Each gripper of a cloth pick-up head is carried along its slotted arm by one of these; 400 a year, and the same part must serve left and right arms. Measure from the gripper's axis at half height, x outward along the arm. The arm's face lies 11.5 mm to one side; it is 19 mm high, with a central slot 9.5 mm wide between lips 2 mm thick. An M5 × 16 thumbscrew at x 25 passes a 1.5 mm washer and must fill a 5 mm nut behind the lips. A sleeve 16.05 mm in diameter is pressed in 10 mm deep from above, and a 15.2 mm spring works below it. A shim 18 mm across stops against the underside. Near the hub the part passes between plates 19 mm apart. The gripper can push up with 30 N.

One piece for both hands means top and bottom must be alike, so the part is symmetrical about half height and is simply turned over. It is milled from aluminium bar. The 16 H7 bore runs straight through: the sleeve fills 10 mm from whichever face is up, and the spring has the other 7 mm. At 17 mm high it clears the hub plates by 1 mm on each side.

The ear is 7.5 mm thick because the screw's 16 mm also has to span washer, lip and nut. A tongue 9.35 mm high keeps the gripper upright in the slot. It is 1.5 mm deep, short of the 2 mm lips, so that the screw clamps the lips and not the tongue.

Hand-tight at 0.5 N m, the screw pulls with about 500 N. Over 8 mm to the edge that resists 4 N m, against 30 N × 11.5 mm = 0.35 N m of roll.

The part in FreeCAD (millimetres):

```python
"""Holder. Origin on the bore at half height; the ear points along +X and the tongue toward -Y."""

import FreeCAD as App
import Part
from FreeCAD import Vector

BREAK = 0.4
ARM_LIP = 2
ARM_MOUTH = 9.5
M5_HOLE = 5.5
BLOCK_L, BLOCK_W, HOLDER_H, HOLDER_CUT = 26, 23, 17, 2
EAR_L, EAR_T, EAR_ROOT_R, SCREW_X = 21, 7.5, 1, 25
TONGUE_H, TONGUE_T = ARM_MOUTH - 0.15, ARM_LIP - 0.5  # short of the nut, so that the lips are clamped
SLEEVE_SEAT = 16
EAR_END, EAR_FACE = BLOCK_L / 2 + EAR_L, EAR_T - BLOCK_W / 2
TOL = 1e-4


def holder_outline():
    x, y, c = BLOCK_L / 2, BLOCK_W / 2, HOLDER_CUT
    return [(c - x, -y), (EAR_END, -y), (EAR_END, EAR_FACE), (x, EAR_FACE), (x, y - c), (x - c, y), (c - x, y), (-x, y - c), (-x, c - y)]


def prism(points, direction):
    return Part.Face(Part.makePolygon(points + points[:1])).extrude(direction)


def plate(outline, height):
    return prism([Vector(x, y, -height / 2) for x, y in outline], Vector(0, 0, height))


holder = plate(holder_outline(), HOLDER_H)
ear_root = Vector(BLOCK_L / 2, EAR_FACE, 0)
holder = holder.makeFillet(EAR_ROOT_R, [e for e in holder.Edges if (e.CenterOfMass - ear_root).Length < TOL])
holder = holder.cut(Part.makeCylinder(SLEEVE_SEAT / 2, HOLDER_H + 2, Vector(0, 0, -HOLDER_H / 2 - 1)))
holder = holder.makeChamfer(BREAK, [e for e in holder.Edges if abs(abs(e.CenterOfMass.z) - HOLDER_H / 2) < TOL])

for z in (HOLDER_H / 2, -HOLDER_H / 2):
    corner = [
        Vector(EAR_END + HOLDER_CUT, -BLOCK_W, z),
        Vector(EAR_END, -BLOCK_W, z + HOLDER_CUT),
        Vector(EAR_END - HOLDER_CUT, -BLOCK_W, z),
        Vector(EAR_END, -BLOCK_W, z - HOLDER_CUT),
    ]
    holder = holder.cut(prism(corner, Vector(0, 2 * BLOCK_W, 0)))

x, y = HOLDER_CUT - BLOCK_L / 2, -BLOCK_W / 2
tongue = plate([(x, y), (x + TONGUE_T, y - TONGUE_T), (EAR_END, y - TONGUE_T), (EAR_END, y)], TONGUE_H)
holder = holder.fuse(tongue).removeSplitter()
tongue_edges = [
    e for e in holder.Edges
    if abs(e.CenterOfMass.y - (y - TONGUE_T)) < TOL and abs(abs(e.CenterOfMass.z) - TONGUE_H / 2) < TOL
]
holder = holder.makeChamfer(BREAK, tongue_edges)

holder = holder.cut(Part.makeCylinder(M5_HOLE / 2, 2 * BLOCK_W, Vector(SCREW_X, -BLOCK_W, 0), Vector(0, 1, 0)))

result = holder
Part.show(result)
```
